A sprung drive wheel hangs under this plate, which hinges at one end and is pulled down by springs at the other. Datum: the steering axis, with y towards the springs and z = 0 on top of the wheel's fixed steering gear.

- Steering gear and bearing, below: twelve M8 screws on a 139 circle.
- Hinge: two blocks under the plate at x = ±92.5, y = -282, feet 110 x 25, M10 screws 88 apart. The plate swings 3° down and 2° up.
- Springs: M16 rods at x = ±150, y = 292, together pulling up to 5.9 kN.
- Wheel: it meets the floor at z = -320, steers 92.5° each way from y, and drives or brakes with up to 3.4 kN whichever way it points.
- Slip-ring case: head 60 x 56 on the axis; the plate must stop it turning.
- A 16 mm motor lead arrives from the hinge end.
- Two M12 x 1 position sensors look down, 165 from the axis at -57° and 147° from x.
- A cover lies at z = 47.
- 80 a year.

Height decides this part. At 2° the free end, 602 from the hinge, rises 21, which leaves 26 under the cover. A flat 20 mm plate keeps 6 of that as clearance; ribs on top would use it up.

So it is S355 plate, 350 x 658, laser-cut and then drilled and tapped. The worst bending is beside the slip-ring opening. The springs give 5.9 kN x 0.292 m = 1.7 kN m, and the wheel's push along y at the floor, 0.33 m below mid-plate, adds 3.4 kN x 0.33 m = 1.1 kN m. Together that is 2.8 kN m on about 289 mm of remaining width, roughly 145 MPa, which is under half the steel's yield of 345.

Steered across, the wheel twists the plate with the same 1.1 kN m instead. At worst the two strips beside the motor lead's slot, 166 wide and 184 between centres, take it all by bending, with 6 kN up on one and down on the other. Over their 212 mm of length that is 6 kN x 0.212 m / 2 = 0.64 kN m each, or 58 MPa. With the springs' 90 it makes about 150, still under half the yield.

With no room above, things go into the plate. The motor lead lies in a slot 18 wide that runs 240 from the axis towards the hinge. The slip ring's head sits in an opening with 0.3 play a side, whose flats keep it from turning, so it needs no torque arm.

Spring rods and sensors screw into threads the full 20 deep. The bearing's screws pass through 9 mm holes from above.

The part in build123d (millimetres):

```python
"""Swing plate."""

import math
from build123d import *

CLEAR = {3: 3.4, 4: 4.5, 5: 5.5, 6: 6.6, 8: 9, 10: 11, 12: 13.5, 16: 17.5}  # ISO 273 medium
PAD_T = 20
LINK_T = 25
LUG_HOLES = (-44, 44)
SLIP_HEAD = (60, 56, 10)
LEAD_CHANNEL = (18, 240)
RING = (115, 240, 28, 178, 139, 217)  # crossed roller ring: bore, outside, wide, rollers, inner and outer screws
STEER_ANGLE = 45
STEER_SWITCH_AT = (165, 102)  # radius, and angle to each side of the steering pinion, which stands at STEER_ANGLE with the wheel straight and is sensed at 91 degrees of steering
SWING_W = 350
SWING_Y = (-338, 320)
SWING_PIVOT = -282
SWING_LUG_X = 80
SPRING_AT = [(-150, 292), (150, 292)]
CUT = Mode.SUBTRACT
STANDING = (Align.CENTER, Align.CENTER, Align.MIN)
HANGING = (Align.CENTER, Align.CENTER, Align.MAX)


def both(half, middle=0):
    return (middle - half, middle + half)


def polar(radius, angle):
    return (radius * math.cos(math.radians(angle)), radius * math.sin(math.radians(angle)))


def bolt_circle(diameter, count, start=0):
    return [polar(diameter / 2, start + 360 * k / count) for k in range(count)]


def patch(xs, ys, radius=0, mode=Mode.ADD):
    """A rectangle of the open sketch, between limits."""
    with Locations((sum(xs) / 2, sum(ys) / 2)):
        if radius:
            RectangleRounded(abs(xs[1] - xs[0]), abs(ys[1] - ys[0]), radius, mode=mode)
        else:
            Rectangle(abs(xs[1] - xs[0]), abs(ys[1] - ys[0]), mode=mode)


def boss(diameter, ends, points=((0, 0),), plane=Plane.XY, mode=Mode.ADD):
    """Round pads or bores, square to a plane, between two heights above it."""
    with Locations(*[plane.location * Pos(x, y, min(ends)) for x, y in points]):
        Cylinder(diameter / 2, abs(ends[1] - ends[0]), align=STANDING, mode=mode)


def face_at(face):
    return face if isinstance(face, Plane) else Plane.XY.offset(face)


def holes(diameter, points, face, depth, mouth=0):
    """Holes into a face (a plane or a height), with a 90 degree mouth if one is given."""
    boss(diameter, (-depth, 0), points, face_at(face), CUT)
    if mouth:
        with Locations(*[face_at(face).location * Pos(x, y) for x, y in points]):
            Cone(diameter / 2, mouth / 2, (mouth - diameter) / 2, align=HANGING, mode=CUT)


STEER_SWITCHES = [polar(STEER_SWITCH_AT[0], a) for a in both(STEER_SWITCH_AT[1], STEER_ANGLE)]

with BuildPart() as part:
    with BuildSketch():
        patch(both(SWING_W / 2), SWING_Y, 25)
        RectangleRounded(SLIP_HEAD[0] + 0.6, SLIP_HEAD[1] + 0.6, 8, mode=CUT)  # keeps the slip ring's case from turning
        patch(both(LEAD_CHANNEL[0] / 2), (-LEAD_CHANNEL[1], 0), 8, CUT)
    extrude(amount=PAD_T)
    holes(CLEAR[8], bolt_circle(RING[4], 12, 15), PAD_T, PAD_T)
    holes(10, [(x, SWING_PIVOT + y) for x in both(SWING_LUG_X + LINK_T / 2) for y in LUG_HOLES], PAD_T, PAD_T)
    holes(16, SPRING_AT, PAD_T, PAD_T)
    holes(12, STEER_SWITCHES, PAD_T, PAD_T)

result = part.part
```
